Each of a motor's twelve stator teeth is wound with its own coil. At the front end, something must keep the wire off the iron's edges and stop the turns from sliding along the tooth. Radii are from the motor's axis, heights from the core's end face.
- Tooth: 6.8 mm wide, free between radius 22 and 38.5; the teeth are 30° apart.
- Slot liners: 0.25 mm PET film covers both sides of the tooth and stands 2.2 mm out of the core's end face. It is in place before this part.
- A 2 mm hole in the iron at radius 40.8, on the tooth's centreline, is free for locating.
- Wire: 1.28 mm over its enamel, 24 turns in three layers. The first layer's underside crosses 3.15 mm up; the last layer's top is at 7 mm.
- Keep outside radius 20.5, where the rotor turns, and below 8 mm, where the housing begins.
- The wire is pulled tight in winding, then varnished and baked. It runs at up to 120 °C.
- Volume: 60,000 a year.

At 60,000 a year and 120 °C, this is a moulding in PPS-GF40, which stays stiff under tight wire when hot.

It is a saddle between two walls. The saddle is 6.7 mm wide, just inside the tooth, so that it goes between the standing liners, which keep the wire off the iron's edges. It is 3.15 high, where the first layer crosses. Its long edges have a 1 mm radius, so the wire bends without a sharp corner.

The inner wall is 6 mm high and starts at radius 20.85, clear of the rotor. The outer wall is 17.2 wide, 1.4 thick and 7 high, level with the top of the coil and 1 mm below the housing.

A peg, 1.94 mm across and 3 long, drops into the hole in the iron and places the part; one round peg doesn't keep it from turning, and the liners on both sides are loose film, which yields to the wire's pull. The peg is 0.06 mm loose and doesn't grip, so the winding fixture must hold the part down and in line with the tooth until the coil traps it. The saddle is cored from below, which leaves walls of about 1.2 mm instead of a thick block that would sink.

The part in CadQuery (millimetres):

```python
"""Tooth insulator."""

import cadquery as cq

TOOTH_W = 6.8
SHOE_BACK = 22
SLOT_FLOOR = 38.5
PEG_R, PEG_D, PEG_L = 40.8, 2, 3
LINER_OUT = 2.2
WIRE_PITCH = 1.3
WIRE_BEND = 1.6
COIL_END = LINER_OUT + WIRE_BEND
INSULATOR_WALL = 1.2
INSULATOR_H = 7
INSULATOR_W = 17.2


def round_tool(points):
    """A round piece, here the peg, by its half section."""
    return cq.Workplane("XZ").polyline(points).close().revolve(360, (0, 0), (0, 1))


SADDLE_H = COIL_END - WIRE_PITCH / 2
WALL_U = SLOT_FLOOR + 0.05
wall_t = 1.4
wall_h = INSULATOR_H

inner, half = SHOE_BACK - 0.05, TOOTH_W / 2 - 0.05

saddle = (
    cq.Workplane("XY", origin=(0, inner - 0.5, 0))
    .box(2 * half, WALL_U + 1 - inner, SADDLE_H, centered=(True, False, False))
    .faces(">Z")
    .edges("|Y")
    .fillet(1)
)
inner_wall = (
    cq.Workplane("XY", origin=(0, inner - 0.55, 0))
    .rect(TOOTH_W + 2.6, 1.1)
    .extrude(INSULATOR_H - 1, taper=0.6)
)
outer_wall = (
    cq.Workplane("XY", origin=(0, WALL_U + wall_t / 2, 0))
    .rect(INSULATOR_W, wall_t)
    .extrude(wall_h, taper=0.6)
)
peg_foot = (
    cq.Workplane("XY", origin=(0, PEG_R - 0.3, 0))
    .rect(4, 3.4)
    .extrude(INSULATOR_WALL, taper=2)
)
peg = round_tool(
    [(0, 0), (PEG_D / 2 - 0.03, 0), (PEG_D / 2 - 0.06, 0.4 - PEG_L), (PEG_D / 2 - 0.35, -PEG_L), (0, -PEG_L)]
).translate((0, PEG_R, 0))

# The saddle is cored from below
room = (
    cq.Workplane("XY", origin=(0, (inner + WALL_U) / 2, 0))
    .rect(2 * (half - INSULATOR_WALL), WALL_U - inner - 0.4)
    .extrude(SADDLE_H - INSULATOR_WALL, taper=2)
    .faces(">Z")
    .edges("|Y")
    .fillet(0.5)
)

result = saddle.union(inner_wall).union(outer_wall).union(peg_foot).union(peg).cut(room)
```
